Job: floor and back wall of the slot in a cart's nose, through which a safety laser scanner looks out. The scanner, 230 g, hangs under the floor with its optics standing up into the slot. Sizes are from the cart's centre (x forward negative, y sideways) and the floor (z).

- Slot floor at z 185; slot back at x -305; ends at y ±215.
- The nose wall in front has its inner face on a radius of 404.8 mm at that height; beyond y ±185 it turns into corners of radius 111.8 about x -260.6, y ±134.
- A lid closes the slot from above, with its underside at z 253.
- Scanner axis at x -370; optics 40 mm across at the foot; two M3 threads at x -345, y ±19.
- Four M4 posts with their tops at z 183, at x -328, y ±45 and x -320, y ±176.
- Indoors; stray laser reflections are unwanted. 200 a year.

Two faces at a right angle and a light load suit one bent sheet: 5052 aluminium, 2 mm thick, laser-cut and bent once at 2 mm inside radius. The posts' height and the slot floor leave exactly that thickness. The tray is coated matt black to keep reflections down.

It is 429 mm wide, which leaves 0.5 mm at each end of the slot. The front edge follows the nose wall and its corners, 0.5 mm behind them. The back wall rises to z 251, 2 mm short of the lid, so the tray never holds the lid up.

A 42 mm hole passes the optics with 1 mm all round. The scanner's screws go down through 3.4 mm holes, and the posts' screws through 4.5 mm holes, so both are reached from above. The outer edges on the slot's side are broken 0.3 mm for the hands that clean the slot. They aren't the only ones within reach: a hand that wipes round the optics also meets the rim of the 42 mm hole, so its upper edge is broken 0.3 mm too, before the tray is coated.

CAD program (FreeCAD, mm):

```python
"""Scanner tray. Floor and back wall of the scanner slot."""

import math

import FreeCAD as App
import Part
from FreeCAD import Vector

END_R, HALF_W, CORNER_R = 393, 234, 100
CORNER_Y = HALF_W - CORNER_R
CORNER_X = math.sqrt((END_R - CORNER_R) ** 2 - CORNER_Y**2)
END_ANGLE = math.degrees(math.atan2(CORNER_Y, CORNER_X))
SLOT_Z = 185
CHAMFER_Z = 238
TOP_Z = 257
CHAMFER_OUT = 12
DRAFT = 3
SHELL_T = 3
EDGE_BREAK = 0.3  # of metal edges that a hand meets: cut where a machine can hold the piece, else brushed by hand before coating
SLOT_X = -305
SLOT_Y = 215
TUB_TOP = 245
BRIDGE_T = 8
BRIDGE_Z = TUB_TOP + BRIDGE_T
SCANNER_X, SCANNER_SCREWS, TRAY_T = -370, [(-345, -19), (-345, 19)], 2
SCANNER_POSTS = [(x, s * y) for x, y in ((-328, 45), (-320, 176)) for s in (-1, 1)]
CLEAR = {3: 3.4, 4: 4.5, 5: 5.5, 6: 6.6, 8: 9}
SIDES = (-1, 1)


def shell_out(z):
    return CHAMFER_OUT + (CHAMFER_Z - z) * math.tan(math.radians(DRAFT))


def plan(out):
    """The outline of the chassis."""
    big, small, side = END_R + out, CORNER_R + out, HALF_W + out
    x, y = big * math.cos(math.radians(END_ANGLE)), big * math.sin(math.radians(END_ANGLE))
    middle = math.radians((END_ANGLE + 90) / 2)
    mx, my = CORNER_X + small * math.cos(middle), CORNER_Y + small * math.sin(middle)
    edges = []
    for e in SIDES:
        edges += [
            Part.LineSegment(Vector(-e * CORNER_X, e * side, 0), Vector(e * CORNER_X, e * side, 0)).toShape(),
            Part.Arc(Vector(e * CORNER_X, e * side, 0), Vector(e * mx, e * my, 0), Vector(e * x, e * y, 0)).toShape(),
            Part.Arc(Vector(e * x, e * y, 0), Vector(e * big, 0, 0), Vector(e * x, -e * y, 0)).toShape(),
            Part.Arc(Vector(e * x, -e * y, 0), Vector(e * mx, -e * my, 0), Vector(e * CORNER_X, -e * side, 0)).toShape(),
        ]
    return Part.Face(Part.Wire(edges))


def strip(y, start, top, t):
    """The section of the sheet, bent at a radius of one thickness."""
    bend_x, bend_z = SLOT_X - t, SLOT_Z + t
    k = math.sqrt(0.5)
    a, b = Vector(start, y, SLOT_Z), Vector(bend_x, y, SLOT_Z)
    c, d = Vector(SLOT_X, y, bend_z), Vector(SLOT_X, y, top)
    e, f = Vector(SLOT_X + t, y, top), Vector(SLOT_X + t, y, bend_z)
    g, h = Vector(bend_x, y, SLOT_Z - t), Vector(start, y, SLOT_Z - t)
    return Part.Face(Part.Wire([
        Part.LineSegment(a, b).toShape(),
        Part.Arc(b, Vector(bend_x + t * k, y, bend_z - t * k), c).toShape(),
        Part.LineSegment(c, d).toShape(),
        Part.LineSegment(d, e).toShape(),
        Part.LineSegment(e, f).toShape(),
        Part.Arc(f, Vector(bend_x + 2 * t * k, y, bend_z - 2 * t * k), g).toShape(),
        Part.LineSegment(g, h).toShape(),
        Part.LineSegment(h, a).toShape(),
    ]))


def cut_edges(sheet):
    """The edges round the inner side of the bent sheet, without its holes."""
    edges = []
    for edge in sheet.Edges:
        inner = all(v.X < SLOT_X + 0.1 and v.Z > SLOT_Z - 0.1 for v in edge.Vertexes)
        hole = len(edge.Vertexes) < 2
        c = edge.CenterOfMass
        bend_line = abs(c.y) < 0.1 and c.x > SLOT_X - 2 * TRAY_T and c.z < SLOT_Z + 2 * TRAY_T
        if inner and not hole and not bend_line:
            edges.append(edge)
    return edges


half_y = SLOT_Y - 0.5
tray = strip(-half_y, -2 * END_R, BRIDGE_Z - 2, TRAY_T).extrude(Vector(0, 2 * half_y, 0))
tray = tray.common(plan(shell_out(SLOT_Z) - SHELL_T - 0.5).extrude(Vector(0, 0, TOP_Z)))

holes = [(SCANNER_X, 0, 21)]
holes += [(x, y, CLEAR[3] / 2) for x, y in SCANNER_SCREWS]
holes += [(x, y, CLEAR[4] / 2) for x, y in SCANNER_POSTS]
for x, y, r in holes:
    tray = tray.cut(Part.makeCylinder(r, 3 * TRAY_T, Vector(x, y, SLOT_Z - 2 * TRAY_T)))
# a hand that wipes round the optics meets its upper edge
tray = tray.cut(Part.makeCone(21 - EDGE_BREAK, 21 + 2 * EDGE_BREAK, 3 * EDGE_BREAK, Vector(SCANNER_X, 0, SLOT_Z - 2 * EDGE_BREAK)))

tray = tray.makeChamfer(EDGE_BREAK, cut_edges(tray))

result = tray
Part.show(result)
```
